Moves the air in a 120 mm fan. Datum: the frame's outlet face, z toward the inlet.

- Motor can: 42 across, from z = 7.5 to its flat face at 28.3, which has four 3 mm holes, 2 deep, at a radius of 13.
- Throat: 115.6 at its narrowest.
- Four struts end at z = 4.5. The inlet side is free to z = 37 inside 46 mm diameter.
- Blades must stay between z = 7 and 31, out of a test finger's reach.
- Turns anticlockwise seen from the inlet, at 5,500 rpm with 24 W; 39 l/s or more are needed in the chassis.
- With the motor's rotor it must be brought to G6.3 on the line, about 1.3 g mm.
- The frame is glass-filled PBT; air to 60 °C, V-0.
- Yearly number: 100,000.

PBT-GF30 V0, the frame's own material, lets both grow alike with heat. The tips can then run at 113.6, with 1.0 to the throat.

Five blades don't share a factor with four struts, so only one lines up at a time. Each spans 55° of its 72° at the tip. They don't overlap along the axis, and the tool opens in a straight pull. The gate sits in the middle of the hub's face, so that the blades fill alike. They lie between z = 7.4 and 29.7. Their flow has still to be tested.

The 46 mm hub centres on the can at its top and widens below to hold glue. Four pegs enter the can's holes: 24 W at 576 rad/s is 0.042 N m, only about 3 N at their radius.

For balancing, the face has ten pockets, 2.2 deep, round its edge. They take putty after the impeller is on its motor, so errors of both are trimmed together.

CAD program (CadQuery, mm):

```python
"""Impeller. Glued and keyed on the motor's can, then balanced there with putty in the pockets of its face."""

import math

import cadquery as cq

HUB_D, HUB_Z, HUB_WALL, SPRUE_D = 46, 7, 1.8, 2.5
POCKETS, POCKET_R, POCKET_H = 10, 15, 2.2  # for balancing putty
BLADES, TIP_D, BLADE_PHASE = 5, 113.6, -27
BLADE_ROWS = [(0, 10, 8.2, 1.6, 1), (11, 23, 14.5, 3, 1.7), (25, 39, 21.5, 3.2, 2), (37, 53, 26, 2.8, 1.9), (48, 65, 29, 1.4, 1)]
CAN_D = 42
CAN_TOP = 28.3
KEY_D, KEY_R, KEYS = 3, 13, 4  # holes in the can's face, which the hub's pegs enter


def turned(*profile):
    """A solid of revolution about z from (radius, z) corners."""
    return cq.Workplane("XZ").polyline(profile).close().revolve(360, (0, 0, 0), (0, 1, 0))


def blade_section(angles, root_z, tip_z, overrun=0):
    """An upright section from inside the hub's wall to the tip; each z is (lower, upper)."""
    root, tip = (
        cq.Vector(r * math.cos(math.radians(BLADE_PHASE + a)), r * math.sin(math.radians(BLADE_PHASE + a)), 0)
        for r, a in zip((HUB_D / 2 - 1.2, TIP_D / 2), angles)
    )
    beyond = (tip - root).normalized() * overrun
    root, tip = root - beyond, tip + beyond
    corners = [(root, root_z[0]), (tip, tip_z[0]), (tip, tip_z[1]), (root, root_z[1])]
    return cq.Wire.makePolygon([p + cq.Vector(0, 0, z) for p, z in corners], close=True)


def under_blade():
    """The room between a blade's middle and the outlet."""
    return cq.Solid.makeLoft([blade_section(angles, (HUB_Z - 1, z), (HUB_Z - 1, z), 2) for *angles, z, _, _ in BLADE_ROWS])


def hub_room():
    """Room for the motor's can: it centres at the top, and its draft holds the glue."""
    r = CAN_D / 2 + 0.02
    return turned((0, HUB_Z), (r + 0.3, HUB_Z), (r, CAN_TOP - 0.6), (r - 0.6, CAN_TOP), (0, CAN_TOP))


def around(shape):
    """One copy of the shape for each blade."""
    return cq.Workplane("XY").polarArray(0, 0, 360, BLADES).eachpoint(lambda loc: shape.moved(loc))


face, r, lean = CAN_TOP + HUB_WALL, HUB_D / 2, 0.3
top = face + POCKET_H
blade = cq.Solid.makeLoft([blade_section(angles, (z - root / 2, z + root / 2), (z - tip / 2, z + tip / 2))
                           for *angles, z, root, tip in BLADE_ROWS])
pad = cq.Workplane(obj=under_blade()).intersect(
    turned((0, HUB_Z), (r + 0.2, HUB_Z), (r + 0.2 + lean, top), (0, top))
)  # gives the hub its draft under a blade

# pockets round a sunken middle with the sprue's stub
floor = cq.Workplane("XY", origin=(0, 0, face))
ribs = floor.polarArray(0, 0, 360 / POCKETS, POCKETS // 2, fill=False).box(HUB_D, 1, POCKET_H, centered=(True, True, False))
pockets = floor.circle(r - lean - 1.5).circle(POCKET_R).extrude(POCKET_H).cut(ribs)
middle = cq.Workplane("XY", origin=(0, 0, face)).circle(POCKET_R - 1.1).circle(SPRUE_D / 2).extrude(POCKET_H)

pegs = (
    cq.Workplane("XY", origin=(0, 0, CAN_TOP))
    .polarArray(KEY_R, 0, 360, KEYS)
    .circle(KEY_D / 2 - 0.1)
    .extrude(-1.6, taper=1)
)

result = (
    turned((0, HUB_Z), (r, HUB_Z), (r - lean, top), (0, top))
    .edges(">Z")
    .fillet(0.8)
    .union(around(blade))
    .union(around(pad.val()))
    .cut(hub_room())
    .cut(pockets)
    .cut(middle)
    .union(pegs)
)
```
